A survey boat carries its lithium packs low amidships, and each needs a seat that holds it in rough transport. A pack measures 114 x 180 x 88 mm and weighs 3.3 kg; at 3 g it pushes with 97 N in any direction. Take the datum midway between two flat bars, at their top faces. The bars run lengthwise, 20 mm wide, centred 97 mm to each side, with M4 threads at 0 and ±60 mm along them. The threads at 0 also take the ends of a 25 mm strap that goes over the pack. Between the bars the hull is open down to 93 mm below the datum; 57 mm down, its walls stand 67 mm from the middle. The next pack's seat is centred 186 mm further along. Damp air and some bilge water reach it. The yearly need is 400.

The pack should hang between the bars, so I make a hat section: a floor 57 mm below them, two walls, and flanges that lie on the bars. It is laser-cut from 1.5 mm 5052, which bends well at a 1.5 mm radius, and anodised against the damp.

The walls stand 117 mm apart inside, 1.5 mm off the pack on each side. At each end a tab, 70 mm wide and 45 mm high, leaves it 0.5 mm. A 3 g stop pushes 97 N on one tab. Spread over the tab's height, that gives 97 x 21 / 26 mm³ = 78 MPa, against a yield of about 190; the strap keeps the pack from tipping over the tab. Over the tabs the tray is 184 mm long, so the next one clears it by 2 mm.

Windows in the floor and both walls save weight and let water out. Six 4.5 mm holes match the bars' threads, the middle two shared with the strap.

CAD program (build123d, mm):

```python
"""Battery tray. A hat section that hangs between the stringers, with a tab bent up at each end of its pack."""

import math
from build123d import *

HULL_WALL = 3
TUNNEL_Z = 126
ROOF_Z = TUNNEL_Z + HULL_WALL  # the hull's inner face, on which the bars lie
BAR = (20, 12)  # width and height of the two bars, here called stringers; they are ABS, which grows with heat as the hull does
STRINGER_Z = ROOF_Z + BAR[1]
STRINGER_X = 97
TRAY_T = 1.5
TRAY_R = 1.5
TRAY_HALF = 58.5
TRAY_Z = 84
TRAY_OUT = 103
TRAY_TAB = (70, 45)
TRAY_SCREWS = 60
TRAY_WINDOWS = ((76, 130), (130, 26))
PACK = (114, 180, 88)
PACK_PLAY = 0.5


def outline(corners, inset=0.0, plane=Plane.XY):
    """A face through anticlockwise corners (u, v, radius), set in by inset, or by one inset for each side."""
    points = [Vector(c[0], c[1]) for c in corners]
    insets = inset if isinstance(inset, list) else [inset] * len(points)
    ways = [(b - a).normalized() for a, b in zip(points, points[1:] + points[:1])]
    bends = []
    for k, corner in enumerate(corners):
        a, b = ways[k - 1], ways[k]
        turn = math.atan2(a.cross(b).Z, a.dot(b))
        point = points[k] + (b * insets[k - 1] - a * insets[k]) / math.sin(turn)
        radius = corner[2] - math.copysign(1, turn) * min(insets[k - 1], insets[k], key=abs) if len(corner) > 2 and corner[2] else 0
        reach = radius * math.tan(abs(turn) / 2)
        bends.append((point - a * reach, a, point + b * reach, radius))
    edges = []
    for (start, way, end, radius), following in zip(bends, bends[1:] + bends[:1]):
        if radius:
            edges.append(Edge.make_tangent_arc(start, way, end))
        edges.append(Edge.make_line(end, following[0]))
    return plane * Face(Wire(edges))


def both_sides(half):
    """The corners of a starboard half, and their mirror images."""
    return half + [(-c[0], *c[1:]) for c in reversed(half)]


def corners_of(x, y):
    return [(-x, -y), (x, -y), (x, y), (-x, y)]


SIDES = (-1, 1)  # port, starboard
TRAY_HOLES, STRAP_HOLES = corners_of(STRINGER_X, TRAY_SCREWS), [(side * STRINGER_X, 0) for side in SIDES]
TRAY_L, TRAY_FLOOR = PACK[1] + 2 * (PACK_PLAY - TRAY_R), TRAY_Z - STRINGER_Z

t, r, floor, (tab_w, tab_h) = TRAY_T, TRAY_R, TRAY_FLOOR, TRAY_TAB
section = both_sides([(TRAY_HALF + t, floor, r + t), (TRAY_HALF + t, 0, r), (TRAY_OUT, 0), (TRAY_OUT, t), (TRAY_HALF, t, r + t), (TRAY_HALF, floor + t, r)])
end = TRAY_L / 2 + r
tab = [(end - 10, floor), (end + t, floor, r + t), (end + t, floor + tab_h), (end, floor + tab_h), (end, floor + t, r), (end - 10, floor + t)]
with BuildPart() as tray:
    extrude(outline(tab, plane=Plane.YZ), amount=tab_w / 2, both=True)
    mirror(about=Plane.XZ)
    extrude(outline(section, plane=Plane.XZ), amount=TRAY_L / 2, both=True)
    with BuildSketch():
        with Locations(*TRAY_HOLES, *STRAP_HOLES):
            Circle(4.5 / 2)
        RectangleRounded(*TRAY_WINDOWS[0], 10)
    extrude(amount=STRINGER_Z, both=True, mode=Mode.SUBTRACT)
    with BuildSketch(Plane.YZ):
        with Locations((0, (floor + t) / 2)):
            RectangleRounded(*TRAY_WINDOWS[1], 10)
    extrude(amount=TRAY_OUT, both=True, mode=Mode.SUBTRACT)

result = tray.part
```
